Job: the removable wall of a vacuum valve, which also carries its linkage.
- Datum: the centre of the joint face; u along the long side, v along the short.
- Body: 86 × 48 mm, M6 threads at u ±38.3, v ±7.5, and at u 0, ±28.3, v ±19.5. A rubber ring in the body seals on this face, along a 64 × 27.5 mm line.
- 4 mm dowels at u ±37.5, v 18 stand out of the body by 4 mm.
- A 10 mm stem passes at u −10.2. Its cross pin reaches 6.9 mm sideways, and an 8 mm wide link leans from it toward +u.
- A 28 × 26 mm tube, round the stem's axis, is welded to the outside, 14.3 mm from the joint.
- An anchor foot, 21 × 8 mm with round ends, sits at u −23, 2 mm below the face including its shim. M3 screws at v ±7.5 enter 4.5 mm. Shutting the valve presses it with up to 480 N at 20° to the stem.
- 150 °C baking; 400 a year.

This plate is vacuum wall and machine base at once, so nothing but the stem's window may pierce it inside the seal. The anchor's M3 holes are blind. They end 8.4 mm below the joint face, and 11.3 mm of plate leaves 2.9 mm of solid metal behind them.

The anchor lies in a bed 2 mm deep and 8.04 mm wide, whose sides take the slanting part of its load. The window is a 19 × 16 mm slot. One end is concentric with the stem, and the extra 3 mm gives the link room to lean.

The 1 mm tube can't be welded well to a thick plate. I mill a neck of the same 28 × 26 mm section, 3 mm high, and sink its bore 1 mm further, so thin metal meets thin metal.

One dowel gets a round hole and the other a 5 mm slot, which forgives small errors in spacing. Milled from 304 plate.

CAD program (FreeCAD, mm):

```python
"""Bonnet plate, joint face down: x is u, y is v, and z runs from the joint face outward."""

import FreeCAD as App
import Part
from FreeCAD import Vector

PLAY = 0.04
BONNET_W, BONNET_T, BONNET_R, PLATE = 86, 48, 3.2, 11.3
BOLT_HOLE = 6.6
SIDE_BOLT, SIDE_PITCH, END_BOLT, END_PITCH = 19.5, 28.3, 38.3, 15
BOLTS = [(u, v) for u in (END_BOLT, -END_BOLT) for v in (END_PITCH / 2, -END_PITCH / 2)]
BOLTS += [(k * SIDE_PITCH, v) for v in (SIDE_BOLT, -SIDE_BOLT) for k in (-1, 0, 1)]
DOWELS = [(-37.5, 18), (37.5, 18)]                        # both on the +v side, so the bonnet fits one way only
DOWEL_DEEP = 6.5
DOWEL_SLOT = 5
DOWEL_SLIP = 4.03
OFFSET = 10.2                                             # the stem lies this far from the datum, toward -u
FOOT_BOLT = 3
FOOT_TAP, FOOT_CORE, FOOT_DRILL = 5.6, 2.5, 6.4
TUBE_D, TUBE_BORE, NECK, NECK_DEEP = 28, 26, 3, 4         # the tube is butted on a neck of its own section
WINDOW_W, WINDOW_L = 16, 19                               # the stem's way through the bonnet plate
LINK_W = 8
ANCHOR_Z = -23
ANCHOR_L = 21
ANCHOR_SINK = 2
ANCHOR_BOLTS = [(0, 7.5), (0, -7.5)]
WINDOW_AT = (WINDOW_L - WINDOW_W) / 2 - OFFSET


def disc(d, z0, z1, u=0, v=0):
    """A round boss, or a bore, from z0 to z1."""
    return Part.makeCylinder(d / 2, z1 - z0, Vector(u, v, z0))


def slot(length, width, depth, u, v, rotation=0):
    """A slot with round ends, centred on (u, v), from z = 0 up to depth."""
    r = width / 2
    h = length / 2 - r
    wire = Part.Wire([
        Part.LineSegment(Vector(-h, -r, 0), Vector(h, -r, 0)).toShape(),
        Part.Arc(Vector(h, -r, 0), Vector(h + r, 0, 0), Vector(h, r, 0)).toShape(),
        Part.LineSegment(Vector(h, r, 0), Vector(-h, r, 0)).toShape(),
        Part.Arc(Vector(-h, r, 0), Vector(-h - r, 0, 0), Vector(-h, -r, 0)).toShape(),
    ])
    s = Part.Face(wire).extrude(Vector(0, 0, depth))
    s.Placement = App.Placement(Vector(u, v, 0), App.Rotation(Vector(0, 0, 1), rotation))
    return s


def bonnet_blank(thickness, hole):
    s = Part.makeBox(BONNET_W, BONNET_T, thickness, Vector(-BONNET_W / 2, -BONNET_T / 2, 0))
    s = s.makeFillet(BONNET_R, [e for e in s.Edges if e.BoundBox.ZLength > thickness / 2])
    return s.cut([disc(hole, 0, thickness, u, v) for u, v in BOLTS])


p = bonnet_blank(PLATE, BOLT_HOLE)
p = p.fuse(disc(TUBE_D, PLATE, PLATE + NECK, -OFFSET)).removeSplitter()
p = p.cut(disc(TUBE_BORE, PLATE + NECK - NECK_DEEP, PLATE + NECK, -OFFSET))
p = p.cut(slot(WINDOW_L, WINDOW_W, PLATE, WINDOW_AT, 0))

# the anchor's bed
p = p.cut(slot(ANCHOR_L + 1, LINK_W + PLAY, ANCHOR_SINK, ANCHOR_Z, 0, rotation=90))
for u, v in ANCHOR_BOLTS:
    p = p.cut(disc(FOOT_BOLT, ANCHOR_SINK, ANCHOR_SINK + FOOT_TAP, ANCHOR_Z + u, v))
    p = p.cut(disc(FOOT_CORE, ANCHOR_SINK, ANCHOR_SINK + FOOT_DRILL, ANCHOR_Z + u, v))

p = p.cut(disc(DOWEL_SLIP, 0, DOWEL_DEEP, *DOWELS[0]))
p = p.cut(slot(DOWEL_SLOT, DOWEL_SLIP, DOWEL_DEEP, *DOWELS[1]))

result = p
Part.show(result)
```
